Two hooks, each 20 mm thick, lock an autoclave's door from one vertical pivot line, and this part makes the lower hook follow the upper one, which a motor swings through 16 degrees. It meets their facing sides, 232 mm apart, at plain 9 mm holes 24 mm to the right of the pivot line and 32 mm behind it; insulation stands 19 mm to the left of that line, and a bracket fills the space from 34 mm to its right, as far as 24 mm behind it. The lower hook resists only with friction and the door seal's lip, since steam thrust doesn't turn the hooks, and its seat, 110 mm from the pivot line, may lag by less than 4 mm; 600 are needed a year.

The load is small, so stiffness matters more than strength: the lower hook must not lag behind the upper one. The rod is 20 mm in diameter. With both ends held square, 100 N across it bends it by 100 x 232³ / (12 x 210,000 x 7,854) = 0.06 mm. The rod sits 40 mm from the pivot line and the hook's seat 110 mm, so bending makes the seat lag by 0.17 mm. The M8 screws can also sit 0.5 mm off centre in the 9 mm holes, opposite ways at the two ends, which adds up to 1 x 110 / 40 = 2.75 mm. Together that is 2.9 mm, still under 4 mm. A 10 mm rod would bend 16 times as far, 2.8 mm at the seat, and with the play in the holes the lag could reach 5.5 mm, which is too much.

It is sawn from bright bar, whose surface needs no turning. The ends are faced to 232 mm, so they seat flat on the hooks and hold them square. Free-cutting steel suits the only other work, an M8 thread in each end. An M8 x 35 screw passes through the 20 mm hook and has 15 mm left for the thread, which is 18 mm deep. Zinc plating protects the steel.

CAD program (build123d, mm):

```python
"""Tie rod. The origin is the centre of its lower end, 24 mm to the right of the hooks' pivot line and 32 mm behind it; z points up."""

from build123d import *

BOTTOM = 40
TOP = 540
MID = (BOTTOM + TOP) / 2
LUG_T = 20
LEVELS = (MID - 126, MID + 126)
Z = Vector(0, 0, 1)
CUT = Mode.SUBTRACT
UP = (Align.CENTER, Align.CENTER, Align.MIN)


def seat(at, way, x=None):
    return Plane(at, x_dir=x, z_dir=way).location


def rods(places, way, d, length, mode=Mode.ADD, end=None):
    with Locations(*[seat(p, way) for p in places]):
        Cone(d / 2, end / 2, length, align=UP, mode=mode) if end else Cylinder(d / 2, length, align=UP, mode=mode)


def holes(places, way, d, depth, end=None):
    rods(places, way, d, depth, CUT, end)


def blind_taps(places, way, d, pitch, depth):
    core, drilled = round(d - pitch, 1), depth + 2 * pitch
    holes(places, way, d, depth)
    holes(places, way, core, drilled)
    holes([Vector(p) + way * drilled for p in places], way, core, 0.3 * core, 0.01)


TIE_D, TIE_L, TIE_TAP = 20, LEVELS[1] - LEVELS[0] - LUG_T, 18

with BuildPart() as p:
    Cylinder(TIE_D / 2, TIE_L, align=UP)
    for z, way in ((0, Z), (TIE_L, -Z)):
        blind_taps([(0, 0, z)], way, 8, 1.25, TIE_TAP)

result = p.part
```
